We need the piece that joins a drive shaft to a stack of track-driving plates on a crawler. Measure from the shaft's shoulder, outward.

- Shaft: 30 mm, ending at 71.5 mm, with an 8 × 7 × 56 key centred at 35.75 mm.
- Plates: five, with 50.3 mm bores, lying from 18 to 77 mm. Four M10 × 80 bolts enter from outside on a 90 mm circle.
- Retaining washer: 56 mm across, 5 mm thick, inner face at 72 mm, sunk in the outermost plate. A screw in the shaft's end presses it on your part.

Peak torque is 150 N m either way. For towing, the bolts come out and the plates must idle on your part while the shaft stands still. Wet mud; 80 a year.

Two jobs, two diameters. A flange of 116 mm, 18 mm thick, takes the bolts, and a 50 mm boss carries the plates and becomes their journal when the machine is towed. The washer overlaps the boss by 3 mm all round and keeps the plates on.

The bolts reach 21 mm past the plates, so they use the flange's full 18 mm of thread, 1.8 times their diameter, which suits aluminium. The key decides whether aluminium will do at all: 150 N m at 15 mm radius is 10 kN, on 48 × 3 mm of keyway side, or 69 MPa. 6061-T6 takes that easily.

The part is 72 mm long, so the end screw clamps it against the shoulder with the shaft 0.5 mm short. It is turned and bored, then broached, drilled and tapped. Four 24 mm windows lie between the bolts.

The model, in CadQuery:

```python
"""Sprocket hub. The four bolts draw all the plates against its flange. With them taken out the plates idle on its boss, behind the hub washer, and a dead robot can be towed"""

import cadquery as cq

HUB_WASHER = (17.5, 56, 5)
KEY_W = 8
KEY_ROOM = 3.3
EDGE = 0.5
TRACK_X = 321
SPROCKET_T, GUIDE_T, DRIVE_WHEEL_T, DRIVE_SPACER_T = 15, 4, 20, 12
RECESS_H = 4
HUB_D = 116
HUB_T = 18
HUB_BOSS_D = 50
HUB_PCD = 90
HUB_WINDOW_D = 24
HUB_WINDOW_PCD = 82
LUG_WAY = DRIVE_WHEEL_T + 2 * DRIVE_SPACER_T  # between guide disc and sprocket, which keep the lugs to 3 each way
SPROCKET_X, GUIDE_X = TRACK_X + LUG_WAY / 2, TRACK_X - LUG_WAY / 2 - GUIDE_T
RECESS_X, HUB_X = SPROCKET_X + SPROCKET_T - RECESS_H, GUIDE_X - HUB_T
HUB_END = RECESS_X - HUB_WASHER[2]
HUB_BORE = 30

length = HUB_END - HUB_X

flange = cq.Workplane("XY").circle(HUB_D / 2).extrude(HUB_T).edges("%CIRCLE").chamfer(EDGE)
boss = cq.Workplane("XY").circle(HUB_BOSS_D / 2).extrude(length).faces(">Z").edges().chamfer(EDGE)
bore = cq.Workplane("XY").circle(HUB_BORE / 2).extrude(length)
hub = (
    flange.union(boss)
    .cut(bore)
    .edges("%CIRCLE")
    .edges(cq.selectors.RadiusNthSelector(0))
    .chamfer(EDGE)
)

bolts = cq.Workplane("XY").polarArray(HUB_PCD / 2, 45, 360, 4).circle(5).extrude(length)  # tapped M10
windows = cq.Workplane("XY").polarArray(HUB_WINDOW_PCD / 2, 0, 360, 4).circle(HUB_WINDOW_D / 2).extrude(length)
keyway = cq.Workplane("XY").box(HUB_BORE / 2 + KEY_ROOM, KEY_W, length, centered=(False, True, False))

result = hub.cut(bolts).cut(windows).cut(keyway)
```
